- Links a robot's tool plate to a pipette that hangs beside it. Datum: the plate's axis and underside; x and y level, z up.
- Tool plate: 60 mm across, on top. Four M4 screws on a 46 mm circle, at ±40° and ±140° from x, reach 6 mm below it.
- Pipette bracket: an upright bar whose side face lies at x = −17, from y = −77 to −43. It has M4 screw holes at y = −68 and −52, 4 mm below the datum.
- Parked, the part rests on a flat shelf and drops over a 6 mm pin on the axis.
- Load: pipette and bracket, 1.1 kg, centred near x = −51, y = −60. The push for seating tips is still to be measured.
- Splashes of solvent. 50 a year.

Everything lies in one level, so a flat plate is enough: 8 mm 6061, milled in outline and left bare. It covers the tool plate's 60 mm width and runs out to y = −80 along the bracket, with a slanted far edge that drops metal the load does not need.

The thickness comes from the edge screws. An M4 thread in an 8 mm edge leaves 2 mm on each side. The holes are 12 mm deep.

The weight acts 34 mm outside the bracket's face, 0.37 N m. Over the 4 mm from screw to plate edge that is 92 N, or 46 N a screw. Seating tips pushes the pipette up: it first relieves the screws, then loads them by tilting the bracket the other way. How much has to be tested.

The four tool-plate threads go right through. The central hole is 6.2 mm, so the parking pin places the tool without binding. All corners have a 6.5 mm radius.

The part in CadQuery (millimetres):

```python
"""Pipette carrier. Its underside is at z = 0, so the brief's datum lies at z = 8."""

import math
import cadquery as cq


class CHANGER:
    d = 60
    pcd = 46


class PIPETTE:
    at = (-66, -60)
    carrier = 8
    bracket = (24, 34, 200)
    body = (50, 56, 150)
    pin = (6, 20)


def polar(radius, angle):
    return radius * math.cos(math.radians(angle)), radius * math.sin(math.radians(angle))


TOOL_SCREWS = [polar(CHANGER.pcd / 2, angle) for angle in (50, 130, 230, 310)]
BRACKET_AT = (PIPETTE.at[0] + (PIPETTE.body[0] + PIPETTE.bracket[0]) / 2, PIPETTE.at[1])

r, t, edge, front = CHANGER.d / 2, PIPETTE.carrier, BRACKET_AT[0] + PIPETTE.bracket[0] / 2, PIPETTE.at[1] - 20
carrier = (
    cq.Workplane("XY")
    .polyline([(-r, r), (-r, -24), (edge, -37), (edge, front), (edge + 16, front), (r, -25), (r, r)])
    .close()
    .extrude(t)
    .edges("|Z")
    .fillet(6.5)
    .faces(">Z")
    .workplane(origin=(0, 0, t))
    .pushPoints([(y, x) for x, y in TOOL_SCREWS])
    .hole(4)
    .faces(">Z")
    .workplane(origin=(0, 0, t))
    .hole(PIPETTE.pin[0] + 0.2)
)

bracket_screws = (
    cq.Workplane("YZ", origin=(edge, BRACKET_AT[1], t / 2))
    .rarray(16, 1, 2, 1)
    .circle(4 / 2)
    .extrude(12)
)

result = carrier.cut(bracket_screws)
```
